This part caps a cylinder of a two-stage vacuum pump and keeps its incoming and outgoing air apart. It is bolted to a flat valve plate, 76 x 76 mm, by four M5 socket screws on a 58 mm square; from the plate's centre, the intake port lies on the side of x +14 mm, while on the side of x -14 mm an exhaust valve stands 4 mm high and 10 mm wide, from y -13 to +13. Between head and plate goes a silicone gasket, 61 x 61 x 1 mm with 18.5 mm corners. Each side takes a G1/8 fitting with 7 mm of thread, the two sides can differ by 0.93 bar, and the pumps need 3,000 a year.

Two chambers with threaded ports suit a die casting in aluminium A380, with the joint face milled and the holes drilled and tapped afterwards.

- **Chambers:** each is 25 x 54 mm and 13 mm deep, which clears the exhaust valve. A 4 mm wall parts them and gives the gasket a land. Roof and side walls are about 3 mm.
- **Gasket:** its recess is 0.8 mm deep, so the 1 mm sheet is squeezed by 20 % and the metal rim then stops on the plate.
- **Screws:** they stand outside the gasket, on a flange 4 mm thick. The raised body has 18 mm corners, which leave 1.8 mm beside each 8.5 mm screw head.
- **Ports:** bosses 18 mm wide raise the outer face to 22 mm, giving 9 mm of thread for the 7 mm fittings.

The outside has 2° of draft, its port bosses 2.9° and the chambers 3°.

The model, in FreeCAD:

```python
"""Head."""

import math
import FreeCAD as App
import Part
from FreeCAD import Vector

WALL = 3
G18 = 9.73
HEAD_W, HEAD_R, HEAD_FLANGE, HEAD_H, PORT_H, HEAD_BOLTS = 76, 7, 4, 16, 22, 58  # the head screws take 2.5 Nm, tightened crosswise
PORT_X = 14
GASKET_SET = 0.8
RECESS = (62, 62, 19)
CHAMBERS = [[(2 * s, -27 * s, 3), (27 * s, -27 * s, 15), (27 * s, 27 * s, 15), (2 * s, 27 * s, 3)] for s in (1, -1)]


def outline(points, z, inset=0):
    """A convex polygon at z, moved in by inset; the third number rounds that corner."""
    corners = []
    for i, (x, y, r) in enumerate(points):
        p = Vector(x, y, z)
        before = (Vector(*points[i - 1][:2], z) - p).normalize()
        after = (Vector(*points[(i + 1) % len(points)][:2], z) - p).normalize()
        half = before.getAngle(after) / 2
        inward = (before + after).normalize()
        p = p + inward * (inset / math.sin(half))
        r = r - inset
        tangent = r / math.tan(half)
        middle = p + inward * (r / math.sin(half) - r)
        corners.append((p + before * tangent, middle, p + after * tangent))
    edges = []
    for i, (start, middle, end) in enumerate(corners):
        edges.append(Part.Arc(start, middle, end).toShape())
        edges.append(Part.LineSegment(end, corners[(i + 1) % len(corners)][0]).toShape())
    return Part.Wire(edges)


def prism(points, z0, z1, taper=0):
    """An outline at z0, drawn to z1."""
    if not taper:
        return Part.Face(outline(points, z0)).extrude(Vector(0, 0, z1 - z0))
    inset = (z1 - z0) * math.tan(math.radians(taper))
    return Part.makeLoft([outline(points, z0), outline(points, z1, inset)], True, True)


def oblong(w, h, r):
    return [(i * w / 2, j * h / 2, r) for i, j in ((-1, -1), (1, -1), (1, 1), (-1, 1))]


flange = prism(oblong(HEAD_W, HEAD_W, HEAD_R), 0, HEAD_FLANGE, taper=2)
body = prism(oblong(60, 60, 18), HEAD_FLANGE, HEAD_H, taper=2)
body = body.makeFillet(3, [e for e in body.Edges if abs(e.CenterOfMass.z - HEAD_H) < 1e-4])
ports = [Part.makeCone(18 / 2, 17.4 / 2, PORT_H - HEAD_H, Vector(x, 0, HEAD_H)) for x in (-PORT_X, PORT_X)]
head = flange.multiFuse([body] + ports).removeSplitter()

cuts = [prism(chamber, 0, HEAD_H - WALL, taper=3) for chamber in CHAMBERS]
for x in (-PORT_X, PORT_X):
    cuts.append(Part.makeCylinder(G18 / 2, PORT_H - HEAD_H + WALL, Vector(x, 0, HEAD_H - WALL)))
cuts.append(prism(oblong(*RECESS), 0, GASKET_SET))
for x in (-HEAD_BOLTS / 2, HEAD_BOLTS / 2):
    for y in (-HEAD_BOLTS / 2, HEAD_BOLTS / 2):
        cuts.append(Part.makeCylinder(2.75, HEAD_H, Vector(x, y, 0)))
for tool in cuts:
    head = head.cut(tool)

result = head.removeSplitter()
Part.show(result)
```
